- Seals a square electrical receptacle on a cast aluminium stand, against coolant spray and short immersion (IP67).
- Datum: the receptacle's middle.
- Receptacle: flange 41.3 mm square, rear barrel 31.8 mm across, four M3 screws at the corners of a 31.8 mm square.
- Stand: flat top 42 mm square. Its opening is 33 mm round, crossed by a slot 36.8 x 19.8 mm.
- The gap under the flange is 0.8 mm when the screws are tight.
- It stays still, but must survive being taken off for repairs.
- 10,000 a year are needed.

Both faces are flat and the gap is 0.8 mm, so a flat gasket of 1 mm sheet is enough; it is squeezed by 20%. Nitrile rubber stands up to coolant and oil. A steel-rule die cuts outline and holes in one stroke and costs little.

The tight spot is beside the slot, where the flange covers only 2.2 mm of metal. I therefore run the gasket right to the edge, 41.5 mm square, and lose none of that land. The stand's top is still a little larger.

The middle hole is 32.8 mm, 0.5 mm clear of the barrel all round, so the rubber isn't dragged in when the receptacle is fitted. The screw holes are 3.2 mm. That leaves about 4.5 mm of rubber between them and the middle hole.

The model, in build123d:

```python
"""Power gasket."""

from build123d import *

GASKET = 1
POWER_FLANGE = 41.3
POWER_HOLES = 31.8
POWER_BARREL = 31.8
POWER_SCREWS = [(x * POWER_HOLES / 2, y * POWER_HOLES / 2) for x, y in ((1, 1), (-1, 1), (-1, -1), (1, -1))]
side = POWER_FLANGE + 0.2
barrel = POWER_BARREL
screws = POWER_SCREWS

with BuildPart() as gasket:
    with BuildSketch():
        RectangleRounded(side, side, 3)
        Circle(barrel / 2 + 0.5, mode=Mode.SUBTRACT)
        with Locations(*screws):
            Circle(1.6, mode=Mode.SUBTRACT)
    extrude(amount=GASKET)

result = gasket.part
```
